In the base drive of a robot, a pinion slides onto a keyed motor shaft and has to be held there endways. This part goes under the holding screw.

What it meets, all on the shaft's axis:
- The pinion's end face: bore 19 mm, keyway reaching 12.7 mm from the axis at its corners, tooth roots 32 mm across.
- The shaft ends 1 mm inside the pinion, so the pinion is what gets clamped.
- An M6 socket screw, head 10 mm across and 6 mm high, tightened to about 10 kN.
- From the pinion's face to the floor of the gear chamber there are 12 mm for this part and the screw's head.

It runs in grease at up to 4,500 rpm, and starts and stops all day. The keyway's end should be covered. Yearly need: 300.

The screw's head is 10 mm across and the pinion's bore 19 mm, so the washer has to bridge the gap without dishing. I make it 28 mm across: that covers the keyway's corners at 12.7 mm radius and stays inside the tooth roots.

At 4 mm thick, washer and head take 10 of the 12 mm. With 10 kN and a lever of about 5.4 mm from head to bore edge, ring bending at the hole is 6 × 10,000 × 5.4 / (2π × 4² × 3.3 × ln(14 / 3.3)) = 680 MPa. Soft steel would yield and the screw would lose its tension. So it is C45, turned from bar, then hardened and tempered to 42 HRC. The hole is a plain 6.6 mm clearance for the screw. Being round and flat on both sides, it can go on either way and stays in balance.

CAD program (build123d, mm):

```python
"""Pinion washer, in mm. The shaft's axis is z, and heights count from the underside of the robot's base: the pinion's end face lies at z = 166, and the screw's head bears from below at z = 162."""

from typing import NamedTuple
from build123d import *

PITCH = {3: 0.5, 4: 0.7, 5: 0.8, 6: 1, 8: 1.25, 10: 1.5, 12: 1.75, 32: 1.5}
CLEAR = {3: 3.4, 4: 4.5, 5: 5.5, 6: 6.6, 8: 9, 10: 11, 12: 14}
CENTRE = ((0, 0),)
UP = (Align.CENTER, Align.CENTER, Align.MIN)
CUT = Mode.SUBTRACT


class Seam(NamedTuple):
    """A set of screws along an axis: their heads bear at seat, they enter the thread at mouth."""
    axis: str
    m: int
    length: int
    seat: float
    mouth: float
    at: list

    @property
    def way(self):
        return 1 if self.seat > self.mouth else -1

    @property
    def floor(self):
        """Where the full thread ends, two pitches past the screw's tip."""
        return self.seat - self.way * (self.length + 2 * PITCH[self.m])


class Servo(NamedTuple):
    """An AC servo with brake and absolute encoder: square frame, pilot, bolt circle, shaft, and its three lengths."""
    name: str
    frame: int
    pilot: int
    pcd: int
    m: int
    flange: int
    shaft: int
    reach: int
    stator: int
    brake: int
    encoder: int
    grams: int
    key: int = 0
    bore: int = 0


J1_SERVO = Servo("AC servo motor 100 frame, 1.5 kW, 4.8 N m, 3000 rpm rated, 4500 at most, 24 V brake, absolute encoder", 100, 95, 115, 8, 12, 19, 45, 120, 32, 29, 5400, key=6)
J1_AT, J1_FACE = (0, -72), 212  # the J1 motor
PINION_Z = (166, 181, 197, 207)
WASHER_D, WASHER_T = 28, 4  # the hardened washer that clamps the pinion and closes its keyway
PINION_SCREW = Seam("z", 6, 16, PINION_Z[0] - WASHER_T, J1_FACE - J1_SERVO.reach, [J1_AT])


def spot(axis, h, p=(0, 0)):
    """The point h along an axis; p gives the other two coordinates, in the order x, y, z."""
    return Vector({"x": (h, *p), "y": (p[0], h, p[1]), "z": (*p, h)}[axis])


def facing(axis, h, way=1, p=(0, 0)):
    """A place at that point whose z looks along the axis, and whose x is the first of the other two."""
    return Location(Plane(spot(axis, h, p), x_dir=spot(axis, 0, (1, 0)), z_dir=spot(axis, way)))


def barrel(axis, d, a, b, at=CENTRE, mode=Mode.ADD):
    with Locations(*[facing(axis, min(a, b), 1, p) for p in at]):
        Cylinder(d / 2, abs(b - a), align=UP, mode=mode)


with BuildPart() as washer:
    barrel("z", WASHER_D, PINION_SCREW.seat, PINION_Z[0])
    barrel("z", CLEAR[6], PINION_SCREW.seat, PINION_Z[0], mode=CUT)

result = washer.part
```
